Holds a gearmotor and one bearing of the cross shaft that it drives by toothed belt.

- Datum: the flat steel face that carries the bracket, and the shaft's axis, 35 mm out from it.
- Shaft: 20 mm. Its flange bearing is 113 × 60 mm, with two M10 screws 45 mm above and below the axis.
- Gearmotor: axis 100 mm below the shaft; 62 mm square flange, 40 mm pilot, four M5 screws on a 49.5 mm square. It must shift 3 mm either way to tension the belt.
- Bearing and motor sit on one side, the pulleys on the other. The belt runs 31 mm from the bracket's mid-plane and pulls up to 2 kN.
- Room: a cover lies 61 mm above the shaft and 88 mm out. Another slopes below, from 160 mm under the shaft at the mounting face to 138 mm under it 68 mm out.
- Needed: 180 a year.

Bearing and motor share one plate, so the belt's pull closes inside it and hardly loads the joint to the machine. The plate is 10 mm S235, laser-cut, drilled and tapped, and welded on by its long edge.

The belt's offset bends it: 2 kN × 31 mm = 62 N·m. Where the slots for the motor's screws and pilot overlap, 38 mm of width remains, which gives 98 MPa even without counting the weld's support.

At 68 mm wide and 57 mm above the shaft, the plate backs the whole bearing flange. The shaft passes through a 26 mm hole. The motor's pilot and screws sit in slots that allow the 3 mm each way; these are milled, so the motor slides true.

The plate ends 140 mm below the shaft. Its outer lower corner is rounded to 18 mm, because a square corner would strike the sloping cover. Rounded to 9 mm, it would clear that cover by less than 1 mm, which a folded sheet and a welded plate can't be relied on to keep. 18 mm gives about 3 mm, and leaves 4 mm of steel beside the nearest screw's slot.

CAD program (FreeCAD, mm):

```python
"""Drive bracket."""

import math

import FreeCAD as App
import Part
from FreeCAD import Vector

SHAFT_OFF = 35
BELT_SPAN = 100
BRACKET_T = 10
MOTOR_BOLTS, BELT_TAKE_UP = 24.75, 3
SMALL_BEARING = (20, 90, 10, 60, 12, 25, 33)
CLEAR = {3: 3.4, 4: 4.5, 5: 5.5, 6: 6.6, 8: 9, 10: 11, 12: 13.5, 16: 18}


def both(half, middle=0):
    return middle - half, middle + half


def four(a, b, middle=(0, 0)):
    return [(u, v) for u in both(a, middle[0]) for v in both(b, middle[1])]


def holes(points, d, span):
    return [Part.makeCylinder(d / 2, span[1] - span[0], Vector(x, span[0], z), Vector(0, 1, 0)) for x, z in points]


def slab(span, face):
    return face.translated(Vector(0, span[0], 0)).extrude(Vector(0, span[1] - span[0], 0))


def outline(rows):
    """A face in XZ inside square corners, each with its radius."""
    points = [Vector(x, 0, z) for x, z, _ in rows]
    corners = []
    for k, here in enumerate(points):
        r = rows[k][2]
        before = (here - points[k - 1]).normalize()
        after = (points[(k + 1) % len(points)] - here).normalize()
        middle = here + (after - before) * (r * (1 - math.sqrt(0.5)))
        corners.append((here - before * r, middle, here + after * r))
    edges = []
    for k, (a, middle, b) in enumerate(corners):
        edges.append(Part.Arc(a, middle, b).toShape())
        edges.append(Part.LineSegment(b, corners[(k + 1) % len(corners)][0]).toShape())
    return Part.Face(Part.Wire(edges))


def belt_slot(d, middle):
    x, z = middle
    r = d / 2
    low, high = both(BELT_TAKE_UP, z)
    return Part.Face(Part.Wire([
        Part.Arc(Vector(x - r, 0, low), Vector(x, 0, low - r), Vector(x + r, 0, low)).toShape(),
        Part.LineSegment(Vector(x + r, 0, low), Vector(x + r, 0, high)).toShape(),
        Part.Arc(Vector(x + r, 0, high), Vector(x, 0, high + r), Vector(x - r, 0, high)).toShape(),
        Part.LineSegment(Vector(x - r, 0, high), Vector(x - r, 0, low)).toShape(),
    ]))


MOTOR_SLOTS = four(MOTOR_BOLTS, MOTOR_BOLTS, (SHAFT_OFF, -BELT_SPAN))

span = both(BRACKET_T / 2)
plate = slab(span, outline([(0, -BELT_SPAN - 40, 2), (68, -BELT_SPAN - 40, 18), (68, 57, 6), (0, 57, 2)]))  # the large radius clears the sloping cover
cuts = holes([(SHAFT_OFF, 0)], 26, span)
cuts.append(slab(span, belt_slot(40.4, (SHAFT_OFF, -BELT_SPAN))))
for middle in MOTOR_SLOTS:
    cuts.append(slab(span, belt_slot(CLEAR[5], middle)))
cuts += holes([(SHAFT_OFF, z) for z in both(SMALL_BEARING[1] / 2)], SMALL_BEARING[2], span)

result = plate.cut(cuts)
Part.show(result)
```
